A small parallel gripper on a robot picks up short round steel bars, 25 mm thick. Each of its two jaws needs one of these to hold the bar.

- The jaw's front face is 37 mm long and 20 wide. It has two M6 threads on its centre line, 18 and 30 mm from its inner end.
- The inner ends are 32 mm apart when open, and each jaw closes by 10 mm.
- A jaw pushes with 350 N.
- The bar lies across the jaws' movement, parallel to their 20 mm width. Its centre must be at least 30 mm in front of the jaw's face, and it must not roll out.
- Scale and rough ribs on the bars; the parts get replaced now and then.
- Two in each robot, 800 a year.

Seen from the side this is an L with a notch, the same all through, so it is laser-cut from 20 mm S355 plate. Only the two screw holes are drilled across. Paint finishes it.

The foot is 10 mm thick and covers the jaw's 37 mm face. The blade is 12 mm thick, level with the jaw's inner end, and reaches 56 mm out. That leaves 1 mm between blade and the nearer screw head.

A vee 24 wide and 5 deep, centred 36 mm out, holds the bar on two lines. Two such fingers close on a 25 mm bar at a gap of about 17 mm, so each jaw has moved 7.5 of its 10 mm and can still squeeze. The highest stress is in the foot at the nearer hole: 350 N × 31 mm on the remaining 13.4 × 10 section is about 50 MPa.

The part in CadQuery (millimetres):

```python
"""Finger. x points out of the jaw, y away from the other finger. y starts midway between the two, so the open jaw's inner end is at y = 16."""

import cadquery as cq

CLEARANCE = {6: 6.6}
PLATE = 20
JAW_OPEN, JAW_LENGTH = 16, 37
FINGER_SCREWS = [(34, 0), (46, 0)]
GRIP = 10

shape = [(0, 0), (24, 0), (36, 5), (48, 0), (56, 0), (56, 12), (GRIP, 12), (GRIP, JAW_LENGTH), (0, JAW_LENGTH)]

holes = (
    cq.Workplane("YZ", origin=(GRIP, 0, PLATE / 2))
    .pushPoints(FINGER_SCREWS)
    .circle(CLEARANCE[6] / 2)
    .extrude(-11)
)

result = (
    cq.Workplane("XY", origin=(0, JAW_OPEN, 0))
    .polyline(shape)
    .close()
    .extrude(PLATE)
    .edges("|Z and >X")
    .edges("<Y")
    .fillet(2)
    .edges("|Z and >X")
    .edges(">Y")
    .fillet(4)
    .cut(holes)
)
```
